Design the moving half of a screw clamp for wires of 0.5 to 2.5 mm². It rides on an M3 x 0.5 screw that turns in place, and must pull the wire against a fixed brass tongue with 830 N.

Datum: screw axis; z 0 on the tongue's wire face, positive toward the wire; y along the entering wire. The tongue is 2.8 wide and 0.8 thick, with pips 0.2 high, from y -2.9 to a riser at y 2.75. The screw's tip turns on its back face, z -0.8; the head's underside is at z -8.4.

A moulded pocket, 4.85 mm square, keeps the part from turning. It opens until it meets a stop at z 4.8. Once it has closed, no wire may slip in on the stop's side. For that there is free room 3.4 wide, y -3.3 to -1.7, up to z 8.75.

Cabinet air, 14 a socket, 2.8 million a year.

A folded box, 4.8 mm square, of 0.8 mm steel fits the pocket and surrounds the tongue. One wall gives the M3 thread only 1.6 turns, so two flaps overlap and both are tapped: 3.2 turns. The inner flap's tab, 2.7 mm wide, locks in a window of the far wall, so the load cannot unfold the box.

Inside height is 5 mm. That leaves 3.8 mm of travel after the tongue, its pips and 0.2 mm of play.

The floor is worked hardest. Near the walls, 833 x 3.2 / 8 = 333 N mm acts on a width of 3.7 mm, about 840 MPa. Soft steel would yield, so the cage is case hardened, then zinc plated and baked. A tightening test must confirm it.

An apron, 3 mm wide, is bent from the floor between two reliefs and stands up 3.8 mm, as much as the travel. It shuts the wire's window behind the closing cage.

CAD program (CadQuery, mm):

```python
"""Cage."""

from math import cos, radians, sin, tan
import cadquery as cq

PLAY = 0.1
CAGE, CAGE_T, CAGE_R, CAGE_INSIDE, CAGE_TRAVEL = 4.8, 0.8, 0.4, 5, 3.8
LOCK_W, LOCK_PLAY, FLAP_DIP = 2.7, 0.05, 9  # tab of the inner flap; the outer flap dips to lie on the inner
LOCK_WINDOW = (LOCK_W + 2 * PLAY, CAGE_T + 2 * PLAY)
APRON_Y, APRON_W, APRON_ROOT = -2.5, 3, -1.3  # wire guard, from the screw's axis
THREAD = 3


def rounded_bend(sheet, outside, inside):
    """Round the two sharp edges of a bend, given by their midpoints."""
    return (
        sheet.edges(cq.selectors.NearestToPointSelector(outside)).fillet(CAGE_R + CAGE_T)
        .edges(cq.selectors.NearestToPointSelector(inside)).fillet(CAGE_R)
    )


def outer_flap():
    """Outer flap with its bend and the lower end of its wall."""
    x, dip = (CAGE - CAGE_T) / 2, radians(FLAP_DIP)
    miter = tan(radians(90 + FLAP_DIP) / 2)
    end = PLAY - CAGE / 2
    outer = inner - CAGE_T / 2 - LOCK_PLAY - (CAGE_R + CAGE_T / 2) * miter
    end_z = outer + (x - end) * tan(dip)
    dx, dz = CAGE_T / 2 * sin(dip), CAGE_T / 2 * cos(dip)
    outside = (x + CAGE_T / 2, outer - CAGE_T / 2 * miter)
    inside = (x - CAGE_T / 2, outer + CAGE_T / 2 * miter)
    flap = (
        cq.Workplane("XZ")
        .polyline([
            (inside[0], inner), (outside[0], inner), outside,
            (end - dx, end_z - dz), (end + dx, end_z + dz), inside,
        ])
        .close()
        .extrude(CAGE / 2, both=True)
    )
    return rounded_bend(flap, (outside[0], 0, outside[1]), (inside[0], 0, inside[1]))


def apron_edge():
    """Edge (x, z) of the apron: a neck as wide as the floor's flat, shoulders, and a tapered tip."""
    neck = CAGE / 2 - CAGE_T - CAGE_R
    return [(neck, CAGE_T), (APRON_W / 2, CAGE_T + CAGE_R), (APRON_W / 2, CAGE_TRAVEL - CAGE_R), (neck, CAGE_TRAVEL)]


edge = apron_edge()
inner = -CAGE_INSIDE - 1.5 * CAGE_T  # middle of the inner flap; the floor's outside is at z = 0
shoulder, bend = CAGE / 2 - CAGE_T - LOCK_PLAY, CAGE_T + CAGE_R

front, back = APRON_Y - CAGE_T / 2, APRON_Y + CAGE_T / 2
apron = (
    cq.Workplane("YZ")
    .polyline([(0, -CAGE_T), (front, -CAGE_T), (front, CAGE_TRAVEL), (back, CAGE_TRAVEL), (back, 0), (0, 0)])
    .close()
    .extrude(CAGE / 2, both=True)
)
apron = rounded_bend(apron, (0, front, -CAGE_T), (0, back, 0))
edge = [(edge[0][0], -bend), *edge]
apron = apron.intersect(
    cq.Workplane("XZ").polyline(edge + [(-x, z) for x, z in reversed(edge)]).close().extrude(CAGE)
)

# inner flap, wall, floor and wall
cavity = (
    cq.Workplane("XY", origin=(0, 0, -CAGE_T - CAGE_INSIDE))
    .box(CAGE - 2 * CAGE_T, CAGE, CAGE_INSIDE, centered=(True, True, False))
    .edges("|Y and (not (>X and <Z))").fillet(CAGE_R)
)
cage = (
    cq.Workplane("XY", origin=(0, 0, inner - CAGE_T / 2))
    .box(CAGE, CAGE, CAGE_INSIDE + 2 * CAGE_T, centered=(True, True, False))
    .edges("|Y and (not (>X and <Z))").fillet(bend)
    .cut(cavity)
    .cut(
        cq.Workplane("XY", origin=(shoulder, 0, inner - CAGE_T / 2))
        .box(LOCK_PLAY, CAGE, CAGE_T, centered=(False, True, False))
    )
    .union(outer_flap())
)

# the apron, bent from the floor between two reliefs, shuts the window behind the closing cage
cage = cage.cut(
    cq.Workplane("XY", origin=(0, -CAGE / 2, -bend))
    .box(CAGE, CAGE / 2 + APRON_ROOT, bend, centered=(True, False, False))
).union(apron)

# the inner flap's tab passes through a window in the far wall and locks the cage shut
cage = cage.cut(
    cq.Workplane("XY", origin=(shoulder, 0, inner - CAGE_T / 2 - LOCK_PLAY))
    .box(bend, *LOCK_WINDOW, centered=(False, True, False))
).union(
    cq.Workplane("XY", origin=(shoulder, 0, inner))
    .box(CAGE / 2 - shoulder, LOCK_W, CAGE_T, centered=(False, True, True))
)

# M3 through both flaps, closed all round in each
cage = cage.cut(
    cq.Workplane("XY", origin=(0, 0, CAGE_T / 2 - CAGE_INSIDE)).circle(THREAD / 2).extrude(-CAGE)
)

result = cage
```
